The free end of a ball screw turns at up to 3,000 rpm inside a hollow steel rod that slides along it at 250 mm/s without turning, and something has to keep that end from whipping against the rod. The screw ends in a 9.9 mm journal, 10.3 mm long from its shoulder to a 12 mm end washer, and the rod's bore is 20 mm; the load is light, there is some grease, and it can get about 40 °C warmer than at assembly. We need 300 a year.

Acetal suits a light load, little grease and sliding on steel both inside and out. The bush is turned from rod as a plain sleeve, with 0.5 mm chamfers to lead it into the bore.

The bore is 10 mm, 0.1 mm over the journal, so the bush is free to turn on it. At 3,000 rpm the journal's surface runs at π × 0.0099 × 50 = 1.6 m/s. A length of 10 mm leaves 0.3 mm of end float, so the end screw clamps its washer on steel and never squeezes the plastic.

Outside it measures 19.7 mm, 0.3 mm under the rod's bore. Warming by 40 °C adds about 19.7 × 0.00011 × 40 = 0.09 mm, so it can't seize, and the screw's end still can't move more than about 0.2 mm off centre.

CAD program (build123d, mm):

```python
"""Tip bush."""

import math
from build123d import *

LEAD_IN = 0.5  # chamfer on bores, spigots and shaft ends
SCREW_END_D = 10
TIP_BUSH_D = 19.7
TIP_BUSH_L = 10


def contour(corners):
    """A turned outline with its chamfers cut. Corners are (diameter, z), (diameter, z, chamfer) or (diameter, z, "R", radius)."""
    points = []
    for k, (d, z, *size) in enumerate(corners):
        if len(size) != 1:
            points.append((d, z, *size))
            continue
        for other in (corners[k - 1], corners[(k + 1) % len(corners)]):
            run = math.hypot((other[0] - d) / 2, other[1] - z)
            points.append((d + (other[0] - d) * size[0] / run, z + (other[1] - z) * size[0] / run))
    return points


def half_section(corners):
    with BuildSketch(Plane.XZ) as section:
        Polygon(*[(d / 2, z) for d, z, *_ in contour(corners)], align=None)
        for d, z, _, radius in [corner for corner in corners if len(corner) == 4]:
            fillet(section.vertices().sort_by_distance((d / 2, z, 0))[0], radius)
    return section.sketch


def sleeve(bore, outside, length, edge=LEAD_IN):
    return [(bore, 0, edge), (outside, 0, edge), (outside, length, edge), (bore, length, edge)]


TIP_BUSH_SECTION = sleeve(SCREW_END_D, TIP_BUSH_D, TIP_BUSH_L)

with BuildPart() as bush:
    revolve(half_section(TIP_BUSH_SECTION), Axis.Z)

result = bush.part
```
